- Job: second compound gear of a servo, turning on a pin that stands on a bridge over the motor's pinion.
- Datum: pin axis, z 0 at 0.25 mm above the wheel of the previous gear.
- Pin: 1.5 mm, hardened. Its boss, 3.6 across, ends at z 4.35 and carries this gear. The bridge round it is 7.4 across, up to z 2.25.
- Fixed boss above at z 10.45.
- Driver: 11 teeth, module 0.3, shift 0.25, tip 4, up to z 2.05, at 9.3 mm centres; reduction 4.64.
- Driven wheel: 29 teeth, module 0.5, tip 15.1, z 7.3 to 10.3, same centres; reduction 3.63. Under it turns a 6.8 mm pinion.
- Stall forces: 10 N in, 36 N out. Speed up to 700 rpm.
- Quiet running in grease; 200,000 a year.

The bridge stands where a normal gear would have its hub. This gear therefore has a drum, 10.2 mm across with a 1.1 mm wall, that hangs over the bridge like a cap. Its cavity is about 8 mm wide and clears the 7.4 mm bridge. A short hub inside comes down to the boss at z 4.35, which leaves nearly 6 mm of bore on the pin.

The wheel has 51 teeth and a 1.8 mm face for 10 N. The pinion has 8 teeth for 36 N. So few would be undercut at standard proportions, so they are shifted by 0.6 module, above the 0.53 needed.

Acetal slides well on steel and moulds cleanly at module 0.3. One tooth sees an estimated 61 MPa of its 70 at stall, which is fair for rare stalls only. Teeth and bore share one mould half. The gate dimples are 0.45 mm deep, because they pass over the wheel below.

The model, in build123d:

```python
"""Gear 2. The drum between wheel and pinion covers the bridge of the end pin."""

import math
from collections import namedtuple
from build123d import *

ROOT_R = 0.3  # inside corners of the mouldings
PIN_BOSS_Z = 33.9
Ring = namedtuple("Ring", "teeth tip_d root_d")
Stage = namedtuple("Stage", "module centres shift backlash pinion wheel")
STAGE_1 = Stage(0.3, 9.3, 0.25, 0.06, Ring(11, 4, 2.7), Ring(51, 15.7, 14.45))
STAGE_2 = STAGE_1
STAGE_3 = Stage(0.5, STAGE_2.centres, 0.6, 0.03, Ring(8, 5.4, 3.3), Ring(29, 15.1, 13.05))
PRESSURE_ANGLE = 20
PINION_THINNING = 0.015
GEAR_BORE = 1.55
PIN_LEAD_IN = 0.2
END_PLAY, FACE_GAP = 0.15, 0.25  # along each shaft, and between wheels that overlap
GEAR_1_Z, GEAR_1_FACE, GEAR_2_FACE, OUTPUT_FACE = 22.2, 1, 1.8, 5
GEAR_2_Z = GEAR_1_Z + GEAR_1_FACE + FACE_GAP
GEAR_3_Z = OUTPUT_Z = GEAR_2_Z + GEAR_2_FACE + FACE_GAP  # gear 3 runs on the end of gear 1
GEAR_2_H = PIN_BOSS_Z - END_PLAY - GEAR_2_Z
GEAR_3_H = PIN_BOSS_Z - END_PLAY - GEAR_3_Z
GEAR_3_FACE = GEAR_3_H - OUTPUT_FACE - FACE_GAP
DRUM_D, DRUM_H, DRUM_WALL, GEAR_2_HUB_D = 10.2, GEAR_2_H - GEAR_3_FACE - FACE_GAP, 1.1, 3.4
GATES = 3
DIMPLE_FLOOR_D = 1.2
DIMPLE_DEPTH = 0.2
GEAR_2_DIMPLE_DEPTH = 0.45  # these gates pass over the wheel of gear 1
GEAR_2_GATE_R = 5.6
END_BOSS_TOP = 27.8
LOW = (Align.CENTER, Align.CENTER, Align.MIN)


def up(z):
    """Sketch plane for a feature that rises from z."""
    return Plane.XY.offset(z)


def down(z):
    """Sketch plane for a feature that hangs from z."""
    return Plane(origin=(0, 0, z), x_dir=(1, 0, 0), z_dir=(0, 0, -1))


def polar(radius, degrees):
    return radius * math.cos(math.radians(degrees)), radius * math.sin(math.radians(degrees))


def circles_at(part, z, d):
    """The round edges of diameter d at height z."""
    return [e for e in part.edges().filter_by(GeomType.CIRCLE) if abs(e.arc_center.Z - z) < 1e-3 and abs(2 * e.radius - d) < 0.2 and e.is_closed]


def involute(angle):
    return math.tan(angle) - angle


def tooth_outline(module, ring, thickness, first):
    """Involute spur teeth of that thickness on the reference circle, with full round roots; the first tooth points to the angle first."""
    alpha, step = math.radians(PRESSURE_ANGLE), 360 / ring.teeth
    base_r, tip_r, root_r = module * ring.teeth / 2 * math.cos(alpha), ring.tip_d / 2, ring.root_d / 2

    def half(radius):
        return math.degrees(thickness / (module * ring.teeth) + involute(alpha) - involute(math.acos(base_r / radius)))

    round_r = 0
    for _ in range(20):  # the round of the root touches both flanks
        centre_r = max(root_r + round_r, base_r)
        round_r = base_r * math.radians(step / 2 - half(centre_r))
    foot_r = math.hypot(base_r, max(math.sqrt(centre_r**2 - base_r**2) - round_r, 0))
    waist_r = foot_r + 0.4 * (tip_r - foot_r)
    with BuildSketch() as outline:
        with BuildLine():
            for k in range(ring.teeth):
                at = first + k * step
                ThreePointArc(*[polar(r, at - half(r)) for r in (foot_r, waist_r, tip_r)])
                Line(polar(tip_r, at - half(tip_r)), polar(tip_r, at + half(tip_r)))
                ThreePointArc(*[polar(r, at + half(r)) for r in (tip_r, waist_r, foot_r)])
                ThreePointArc(polar(foot_r, at + half(foot_r)), polar(root_r, at + step / 2), polar(foot_r, at + step - half(foot_r)))
        make_face()
    return outline.sketch


def pinion_thickness(stage):
    return stage.module * (math.pi / 2 + 2 * stage.shift * math.tan(math.radians(PRESSURE_ANGLE))) - PINION_THINNING


def pinion_outline(stage):
    return tooth_outline(stage.module, stage.pinion, pinion_thickness(stage), 0)


def wheel_outline(stage):
    alpha, teeth = math.radians(PRESSURE_ANGLE), stage.pinion.teeth + stage.wheel.teeth
    working = math.acos(stage.module * teeth / 2 * math.cos(alpha) / stage.centres)
    both = stage.module * (math.pi + teeth * (involute(working) - involute(alpha))) - stage.backlash
    return tooth_outline(stage.module, stage.wheel, both - pinion_thickness(stage), 180 + 180 / stage.wheel.teeth)


def gate_dimples(face, radius, depth=DIMPLE_DEPTH):
    """The dimples that keep the gates' scars below the plane face."""
    with BuildPart() as dimples:
        with Locations(face), PolarLocations(radius, GATES):
            Cone(DIMPLE_FLOOR_D / 2 + depth, DIMPLE_FLOOR_D / 2, depth, align=LOW)
    return dimples.part


roof = DRUM_H - DRUM_WALL
hub_end = END_BOSS_TOP - GEAR_2_Z
with BuildPart() as gear:
    extrude(wheel_outline(STAGE_2), GEAR_2_FACE)
    with BuildSketch(up(GEAR_2_FACE)):
        Circle(DRUM_D / 2)
    extrude(amount=DRUM_H - GEAR_2_FACE, taper=1)
    fillet(circles_at(gear, DRUM_H, DRUM_D) + circles_at(gear, GEAR_2_FACE, DRUM_D), ROOT_R)
    extrude(up(DRUM_H) * pinion_outline(STAGE_3), GEAR_2_H - DRUM_H)
    with BuildSketch():
        Circle(DRUM_D / 2 - DRUM_WALL)
    extrude(amount=roof, taper=1, mode=Mode.SUBTRACT)
    with BuildSketch(down(roof)):
        Circle(GEAR_2_HUB_D / 2)
    extrude(amount=roof - hub_end, taper=1)
    fillet(circles_at(gear, roof, DRUM_D - 2 * DRUM_WALL - 0.1) + circles_at(gear, roof, GEAR_2_HUB_D), ROOT_R)
    Cylinder(GEAR_BORE / 2, GEAR_2_H, align=LOW, mode=Mode.SUBTRACT)
    chamfer(circles_at(gear, hub_end, GEAR_BORE), PIN_LEAD_IN)
    add(gate_dimples(up(0), GEAR_2_GATE_R, GEAR_2_DIMPLE_DEPTH), mode=Mode.SUBTRACT)

result = gear.part
```
